This gear turns a 4 x 1.5 mm encoder magnet so that a robot joint can count its motor's turns. It is driven at 2,880 rpm by a glass-filled plastic pinion of 24 teeth, module 0.3, 8.25 mm away, and runs dry on a fixed 2.4 mm steel pin. Measured down from the aluminium bulkhead that holds the pin, the pinion's teeth lie at 1.3 to 3.3 mm, the pin's 3.1 mm head at 1.5 to 1.9 mm, and the magnet's lower face must come at 3.8 mm. The air may be damp, between -20 and 80 °C; make 5,000 a year.

With 24 teeth on the pinion, the centre distance leaves 2 x 8.25 / 0.3 - 24 = 31 here. The gear slides on its pin without oil, so I mould it in unfilled PA6, which runs quietly on steel and is a different plastic from the pinion.

PA6 swells in damp air. The teeth are therefore thinned by 0.08 mm and cut deeper than standard, and the 2.6 mm bore has 0.2 mm of play on the pin.

The pin's head has to hide inside the gear, because the magnet covers the end. Above the magnet's pocket, 4.1 mm wide and 1 mm deep, a 3.6 mm room of 0.8 mm takes the head and keeps it off the magnet. The head catches the ledge above, where 1.3 mm of bore runs on the pin. A 5.4 mm hub ends 0.2 mm short of the bulkhead, which is the gear's end float.

CAD program (CadQuery, mm):

```python
"""Encoder idler gear.

z = 0 is the gear's lower face, where the magnet's pocket opens, 3.3 mm below the bulkhead; z points up to the bulkhead.
The Z_ values are heights above the joint's rear face, and only their differences count here.
"""

import math
import cadquery as cq

FLOOR_T = 1.2
BOARD_GAP = 2
BOARD_T = 1
BOARD_ROOM = 5.4
CODE_MODULE = 0.3
IDLER_TEETH = 31
CODE_W = 2
CODE_BACKLASH, CODE_DEDENDUM = 0.08, 1.5  # room for heat, damp and the mould's scatter
CODE_HUB_D, CODE_FILLET, CODE_BOND = 5.4, 0.4, 0.1
CODE_MAGNET_D, CODE_MAGNET_T, CODE_POCKET, CODE_GAP = 4, 1.5, 1, 1.6
CODE_POCKET_D = CODE_MAGNET_D + CODE_BOND
IDLER_BORE = 2.6
IDLER_FLOAT = 0.2
IDLER_ROOM_D = 3.6
IDLER_ROOM_H = 0.8
Z_BOARD = FLOOR_T + BOARD_GAP
Z_SLEEVE = Z_BOARD + BOARD_T
Z_CODE_MAGNET = Z_SLEEVE + CODE_GAP
Z_CODE_GEAR = Z_CODE_MAGNET + CODE_MAGNET_T - CODE_POCKET
Z_BULKHEAD = Z_SLEEVE + BOARD_ROOM


def polar(radius, degrees):
    return (radius * math.cos(math.radians(degrees)), radius * math.sin(math.radians(degrees)))


def tooth_flank(module, teeth, shift, thinned, addendum, dedendum):
    """Radius and half angle of an involute tooth at five places from root to tip."""
    pressure, pitch = math.radians(20), module * teeth / 2
    base, root, tip = pitch * math.cos(pressure), pitch + module * (shift - dedendum), pitch + module * (shift + addendum)
    half = (module * (math.pi / 2 + 2 * shift * math.tan(pressure)) - thinned) / (2 * pitch) + math.tan(pressure) - pressure
    first, last = (math.sqrt(max((r / base) ** 2 - 1, 0)) for r in (root, tip))
    rolls = [first + (last - first) * k / 4 for k in range(5)]
    return root, [(base * math.hypot(1, t), math.degrees(half - t + math.atan(t))) for t in rolls]


def gear_sketch(module, teeth, thinned, dedendum, shift=0, addendum=1):
    """A 20 degree spur gear with a tooth on +X."""
    # the roots' fillets are left off
    root, flank = tooth_flank(module, teeth, shift, thinned, addendum, dedendum)
    (foot_r, foot), (tip_r, tip), step = flank[0], flank[-1], 360 / teeth
    gear = cq.Workplane("XY").moveTo(*polar(root, foot - step))
    for k in range(teeth):
        middle = k * step
        rising = [polar(radius, middle - angle) for radius, angle in flank[1:]]
        falling = [polar(radius, middle + angle) for radius, angle in reversed(flank[:-1])]
        gear = (
            gear.lineTo(*polar(root, middle - foot))
            .lineTo(*polar(foot_r, middle - foot))
            .spline(rising, includeCurrent=True)
            .lineTo(*polar(tip_r, middle + tip))
            .spline(falling, includeCurrent=True)
            .lineTo(*polar(root, middle + foot))
        )
    return gear.close()


hub = cq.Workplane("XY").circle(CODE_HUB_D / 2).extrude(Z_BULKHEAD - IDLER_FLOAT - Z_CODE_GEAR)

idler = (
    gear_sketch(CODE_MODULE, IDLER_TEETH, thinned=CODE_BACKLASH, dedendum=CODE_DEDENDUM)
    .extrude(CODE_W)
    .union(hub)
    .edges("%CIRCLE")
    .edges("<Z")
    .fillet(CODE_FILLET)
    .faces("<Z")
    .workplane(origin=(0, 0, 0))
    .cboreHole(IDLER_BORE, IDLER_ROOM_D, CODE_POCKET + IDLER_ROOM_H)
    .faces("<Z")
    .workplane(origin=(0, 0, 0))
    .hole(CODE_POCKET_D, CODE_POCKET)
)

result = idler
```
